- Shaft of a 42 mm hybrid stepper in a gripper; it also carries a lead screw.
- Datum: lower face of the front bearing's inner ring, z up.
- Front bearing 608: 8 bore, 12.5 over the inner ring, z 0 to 7.
- Rotor pack: 10 bore, z 12.25 to 26.75, pressed on from the rear; two toothed steel cups with an axial magnet between them.
- Rear bearing 688: 8 bore, z 30.5 to 35.5.
- Encoder ring magnet: 5 bore, z 36 to 39. A circuit board starts at z 39.5, with a 3.4 hole on the axis.
- Lead screw: its collar presses on the front ring at z 0; then a 4.98 spigot to z 4.5 and an M4 thread from z 6 to 13.
- A 2.5 mm hexagon key, through the board, must turn the rotor.
- 205 N thrust, 0.36 N m, 660 rpm. The rotor runs with 0.1 mm air gap.
- 2,000 a year.

With 0.1 mm of air gap, both bearing journals and the rotor's seat have to share one axis, so after turning they are ground together. The steel is 303, which is practically non-magnetic; a magnetic shaft would bridge the two cups and short out the magnet between them.

An 11.8 collar from z 7 to 12.25 stops the front bearing on one side and the rotor pack on the other. The rear bearing stops on a 9.8 shoulder, small enough for the 10 mm pack to pass over. Seat and journals are 10.03 and 8.005 for press fits, and undercuts 1 wide clear the grinding wheel at the shoulders.

The front end stops at z 0.3, so the screw's collar clamps the ring and not the shaft. Inside are a 5 mm centring bore and the M4 thread. The rear stub is 4.96, to glue the magnet on, with a 2.5 mm hexagon socket in its end.

The part in OpenSCAD (millimetres):

```openscad
// Rotor shaft. Its front end is z = 0 here, which is z 0.3 in the brief.

$fn = 96;
eps = 0.01;

TAP_DRILL = 3.3;  // M4
LEAD_IN = 0.3;
FINGER_L = 20.5;
RAIL_H = 9;
BODY_H = 28;
FRONT_H = 8.5;
STACK_H = 18;
Z_RAIL = FINGER_L;
Z_BODY = Z_RAIL + RAIL_H;
Z_MOTOR = Z_BODY + BODY_H;
Z_STACK = Z_MOTOR + FRONT_H;
Z_ROTOR = Z_STACK + STACK_H / 2;
SPIGOT_D = 5;
SPIGOT_L = 4.5;
TAIL_D = 4;
// socket for an ISO 2936 key in the shaft's rear end
KEY_AF = 2.5;
KEY_DEPTH = 3;
KEY_DRILL = 2.6;
KEY_DRILL_DEPTH = 4;
PILOT_H = 2;
BEARING_BORE = 8;
FIXED_W = 7;
BEARING_W = 5;
CUP_H = 7;
CUP_GAP = 0.5;
ROTOR_L = 2 * CUP_H + CUP_GAP;
SEAT_D = 10;
SEAT_PRESS = 0.03;
JOURNAL_PRESS = 0.005;
// the collar stops the rotor pack and the fixed bearing, the shoulder the rear bearing
SHAFT_COLLAR_D = 11.8;
SHAFT_SHOULDER_D = 9.8;
SHOULDER_L = 3.75;
// it clears the grinding wheel at each shoulder
UNDERCUT_W = 1;
UNDERCUT_DEPTH = 0.15;
// the shaft ends short of the inner ring's face
NOSE_BACK = 0.3;
SHAFT_TAP = 14;
SHAFT_DRILL = 16;
ENCODER_BORE = 5;
ENCODER_H = 3;
ENCODER_CLEAR = 0.5;
STUB_PLAY = 0.04;
Z_FRONT_BEARING = Z_MOTOR - PILOT_H;
Z_REAR_BEARING = Z_ROTOR + ROTOR_L / 2 + SHOULDER_L;
Z_ENCODER = Z_REAR_BEARING + BEARING_W + ENCODER_CLEAR;
Z_SHAFT = Z_FRONT_BEARING + NOSE_BACK;
SHAFT_L = Z_ENCODER + ENCODER_H - Z_SHAFT;

journal = (BEARING_BORE + JOURNAL_PRESS) / 2;
seat = (SEAT_D + SEAT_PRESS) / 2;
stub = (ENCODER_BORE - STUB_PLAY) / 2;
collar = SHAFT_COLLAR_D / 2;
shoulder = SHAFT_SHOULDER_D / 2;
core = TAP_DRILL / 2;
mouth = SPIGOT_L + 1;

collar_from = Z_FRONT_BEARING + FIXED_W - Z_SHAFT;
seat_from = Z_ROTOR - ROTOR_L / 2 - Z_SHAFT;
seat_to = Z_ROTOR + ROTOR_L / 2 - Z_SHAFT;
rear_from = Z_REAR_BEARING - Z_SHAFT;
stub_from = Z_ENCODER - Z_SHAFT;

function slope(height, angle) = height * tan(angle);

// A blind hole from z = 0 down, with its lead-in and the drill's point.
module drilled(d, depth, lead_in = LEAD_IN, point = 140) {
    rotate_extrude()
        polygon([
            [0, eps],
            [d / 2 + lead_in, eps],
            [d / 2 + lead_in, 0],
            [d / 2, -lead_in],
            [d / 2, -depth],
            [0, -depth - slope(d / 2, 90 - point / 2)]
        ]);
}

// A broached hexagon in a drilled hole, from z = 0 down.
module key_socket() {
    drilled(KEY_DRILL, KEY_DRILL_DEPTH, point = 118);
    translate([0, 0, -KEY_DEPTH])
        cylinder(d = KEY_AF / cos(30), h = KEY_DEPTH + eps, $fn = 6);
}

// Half section (radius, z) of the shaft's outside, with the undercuts.
module shaft_section() {
    difference() {
        polygon([
            [0, 0],
            [journal - LEAD_IN, 0],
            [journal, LEAD_IN],
            [journal, collar_from],
            [collar, collar_from],
            [collar, seat_from],
            [seat, seat_from],
            [seat, seat_to],
            [shoulder, seat_to + 2 * LEAD_IN],
            [shoulder, rear_from],
            [journal, rear_from],
            [journal, stub_from - LEAD_IN],
            [journal - LEAD_IN, stub_from],
            [stub, stub_from],
            [stub, SHAFT_L - LEAD_IN],
            [stub - LEAD_IN, SHAFT_L],
            [0, SHAFT_L]
        ]);
        for (cut = [[journal, collar_from - UNDERCUT_W], [seat, seat_from], [journal, rear_from]])
            translate([cut[0] - UNDERCUT_DEPTH, cut[1]])
                square([collar - cut[0] + UNDERCUT_DEPTH, UNDERCUT_W]);
    }
}

// Centring bore and thread for the lead screw
module screw_bore() {
    rotate_extrude()
        polygon([
            [0, -eps],
            [SPIGOT_D / 2 + LEAD_IN, -eps],
            [SPIGOT_D / 2 + LEAD_IN, 0],
            [SPIGOT_D / 2, LEAD_IN],
            [SPIGOT_D / 2, mouth],
            [TAIL_D / 2, mouth],
            [TAIL_D / 2, SHAFT_TAP],
            [core, SHAFT_TAP],
            [core, SHAFT_DRILL],
            [0, SHAFT_DRILL + slope(core, 20)]
        ]);
}

difference() {
    rotate_extrude()
        shaft_section();
    screw_bore();
    // A key holds the shaft while the screw goes in; through the board, it opens the jaws by hand
    translate([0, 0, SHAFT_L])
        key_socket();
}
```
